The user presses this part of a soap pump, and the soap leaves through it, at least 28 mm from the axis. Heights count from the bottle neck's top, with the pump raised; nothing may stand higher than 60 mm.

It fixes onto a hollow stem whose 6 mm end runs from +22 to +29 and narrows upward by 0.6° a side, with a retaining ring 0.15 mm high at +25. Below stands a fixed cap with its top at +9.2 and a 10.4 mm mouth. Inside are three thread lugs, 8.9 mm across, of 2.2 mm pitch, the lowest at +5.6. The part must land on these after a press of 16 to 18 mm. It must also screw down to 20 mm for transport, and then close the mouth. A press takes about 23 N, a hard push 100 N. Side cores pull only straight. The volume is 300,000 a year.

The spout decides the mould. Its channel is one straight bore for a straight side core, 1.9 mm at the axis and widening outward so that the core draws. The spout's tip is cut on a slant 32.5 mm out, which puts the outlet 31 mm from the axis.

Everything is one PP moulding. The finger pad is a saddle of 10.5 mm radius, 1.7 to 2.7 mm thick where no passage cuts into it, and a hollow skirt, 1.2 mm thick at its lower edge, hangs below it, so there is no thick lump to sink. Over the passage at the axis only 0.95 mm is left, and over the channel's mouth about 0.7 mm. A fingertip spreads a hard push over some 12 mm, so about 17 N of the 100 N falls on the 5 mm roof of the passage and bends it to about 5 MPa, which PP bears easily.

The shank is 8.3 mm and passes the lugs; its 9.9 mm thread overlaps them by 0.5 mm and starts at +24, which sets the stroke. Above it a 10.45 mm hub plugs the cap's mouth when locked, while the skirt still has 0.3 mm to go. The socket is 0.1 mm tight on the stem, with a groove for its ring.

The part in CadQuery (millimetres):

```python
"""Head."""

from math import cos, radians, sin, tan
import cadquery as cq

DRAFT = 0.6
PRESS_FIT, HOLD_RING_H = 0.1, 0.15  # on the diameter; each press fit also has a ring
FLANK = 30  # of threads and rings
CAP_BORE = 10.4
LOCK_PITCH, LOCK_D, LOCK_CREST_W, LOCK_TURNS, LOCK_Z = 2.2, 9.9, 0.4, 2, 24
SHANK_D, SHANK_Z, HEAD_SKIRT_D, HEAD_SKIRT_Z = 8.3, 22, 16.8, 29.5
SHANK_END_D, SHANK_LEAD = 7.5, 1.2
HEAD_WALL, HUB_BORE = 1.2, 5.4
HUB_D, HUB_Z = CAP_BORE + 0.05, 28.3  # locked, the hub plugs the cap's mouth, where the pump takes in air
PAD_R, PAD_ARC, PAD_EDGE_R = 10.5, 220, 0.7
REACH, TIP_W, TIP_Z, TIP_ANGLE = 32.5, 6, 41.4, 35
PAD = [(-34, 41.2, 1.7), (-25, 42.8, 1.8), (-15, 43.3, 2), (-7, 42.5, 2.2), (0, 41.6, 2.2), (6, 42.3, 2.4), (12, 44.4, 2.8)]  # x, top, thickness
PAD_SIDE = [(-14, 6.4), (-24, 3.9)]  # x, half width
SPOUT = [(-34, 4.8, 37), (-24, 5.2, 37.7), (-14, 5.6, 37.9), (-3, 6, 37.7)]
CHANNEL_D, CHANNEL_Z = 1.9, 39.6  # straight, for a side core that pulls straight
HUB_TOP = CHANNEL_Z + CHANNEL_D / 2 + 0.1
HEAD_TOP = 45  # clear above the pad
STEM_SPIGOT_D = 6
STEM_TOP = 29
STEM_LEAD = 0.25
HEAD_RING_Z = 25


def slope(height, angle=DRAFT):
    return abs(height) * tan(radians(angle))


PAD_MIDDLE = [(x, top - thick / 2) for x, top, thick in PAD]
TIP = cq.Plane(origin=(-REACH, 0, TIP_Z), xDir=(0, 1, 0), normal=(cos(radians(TIP_ANGLE)), 0, sin(radians(TIP_ANGLE))))


def spun(*points):
    """A ring or disc about z, from the corners (radius, height) of its section."""
    return cq.Workplane("XZ").polyline(points).close().revolve(360, (0, 0, 0), (0, 1, 0))


def post(d, start, end, draft=DRAFT):
    """A round post or core, d across at start, that narrows toward end by the draft."""
    return spun((0, start), (d / 2, start), (d / 2 - slope(end - start, draft), end), (0, end))


def thread(root_d, crest_d, crest_w, pitch, turns, z):
    """A right-hand thread ridge that starts on +x at height z; its foot is sunk into the wall."""
    crest, foot = crest_d / 2, root_d / 2 + (root_d - crest_d) / 8
    half, lean = crest_w / 2 + slope(crest - foot, FLANK), slope(crest_w, 2)
    section = [(foot, z - half), (crest + lean, z - crest_w / 2), (crest, z + crest_w / 2), (foot, z + half)]
    helix = cq.Wire.makeHelix(pitch, pitch * turns, foot, cq.Vector(0, 0, z))
    return cq.Workplane("XZ").polyline(section).close().sweep(cq.Workplane(obj=helix), isFrenet=True)


def hold_ring(d, z, height=HOLD_RING_H):
    """A low ring on the diameter d, with a ramp on both sides; a negative height points inward."""
    crest, foot, land = d / 2 + height, d / 2 - height / 8, 0.15
    half = land + abs(crest - foot) / tan(radians(FLANK))
    return spun((foot, z - half), (crest, z - land), (crest, z + land), (foot, z + half))


def below(line):
    """All that lies under a curve (x, height) that runs across the head."""
    return (
        cq.Workplane("XZ", origin=(0, 3 * PAD_R, 0))
        .spline(line)
        .lineTo(line[-1][0], 0)
        .lineTo(line[0][0], 0)
        .close()
        .extrude(6 * PAD_R)
    )


def channel():
    """The spout's channel, from the head's axis out past the tip."""
    return post(CHANNEL_D, 0, REACH + 2, -DRAFT).rotate((0, 0, 0), (0, 1, 0), -90).translate((0, 0, CHANNEL_Z))


def hub_bore():
    """The passage from the stem's top up to the channel."""
    return post(HUB_BORE, STEM_TOP, HUB_TOP, 1)


def head_ring(d):
    return hold_ring(d - 2 * slope(HEAD_RING_Z - SHANK_Z), HEAD_RING_Z)


# Saddle pad
back = radians(PAD_ARC / 2)
back_x, back_y = PAD_R * cos(back), PAD_R * sin(back)
side = [*PAD_SIDE, (-REACH - 0.5, TIP_W / 2)]
pad = (
    cq.Workplane("XY", origin=(0, 0, HEAD_SKIRT_Z))
    .moveTo(back_x, -back_y)
    .threePointArc((PAD_R, 0), (back_x, back_y))
    .spline(side, tangents=[(-sin(back), cos(back)), (-1, -0.08)], includeCurrent=True)
    .lineTo(-REACH - 0.5, -TIP_W / 2)
    .moveTo(back_x, -back_y)
    .spline([(x, -y) for x, y in side], tangents=[(-sin(back), -cos(back)), (-1, 0.08)], includeCurrent=True)
    .wire()
    .extrude(HEAD_TOP - HEAD_SKIRT_Z)
    .intersect(below([(x, top) for x, top, _ in PAD]))
    .cut(below([(x, top - thick) for x, top, thick in PAD]))
)
pad = pad.edges().filter(lambda e: e.Length() > PAD_R).fillet(PAD_EDGE_R)

# Skirt, hub and spout hang from the pad
skirt = post(HEAD_SKIRT_D, HEAD_SKIRT_Z, HEAD_TOP, -1).cut(
    post(HEAD_SKIRT_D - 2 * HEAD_WALL, HEAD_SKIRT_Z, HEAD_TOP, 1)
)
hub = post(HUB_D, HUB_Z, HEAD_TOP, -DRAFT).edges("%CIRCLE and <Z").chamfer(STEM_LEAD)

sections = []
for x, width, z in SPOUT:
    r = width / 2
    keel_y, keel_z = r * cos(radians(2)), z + r - r * sin(radians(2))
    sections.append(
        cq.Workplane("YZ", origin=(x, 0, 0))
        .moveTo(-keel_y, keel_z)
        .threePointArc((0, z), (keel_y, keel_z))
        .lineTo(r + 0.1, HEAD_TOP)
        .lineTo(-r - 0.1, HEAD_TOP)
        .close()
        .val()
    )
spout = cq.Workplane(obj=cq.Solid.makeLoft(sections))

body = skirt.union(hub).union(spout).intersect(below(PAD_MIDDLE))

head = (
    pad.union(body)
    .cut(cq.Workplane(TIP).rect(2 * PAD_R, 2 * PAD_R).extrude(-PAD_R))
    .union(spun((0, HUB_Z), (SHANK_D / 2, HUB_Z), (SHANK_D / 2, SHANK_Z + SHANK_LEAD), (SHANK_END_D / 2, SHANK_Z), (0, SHANK_Z)))
    .union(thread(SHANK_D, LOCK_D, LOCK_CREST_W, LOCK_PITCH, LOCK_TURNS, LOCK_Z))
    .cut(post(STEM_SPIGOT_D - PRESS_FIT, SHANK_Z, STEM_TOP + 0.3))
    .cut(head_ring(STEM_SPIGOT_D - PRESS_FIT))
    .cut(hub_bore())
    .cut(channel())
)

result = head
```
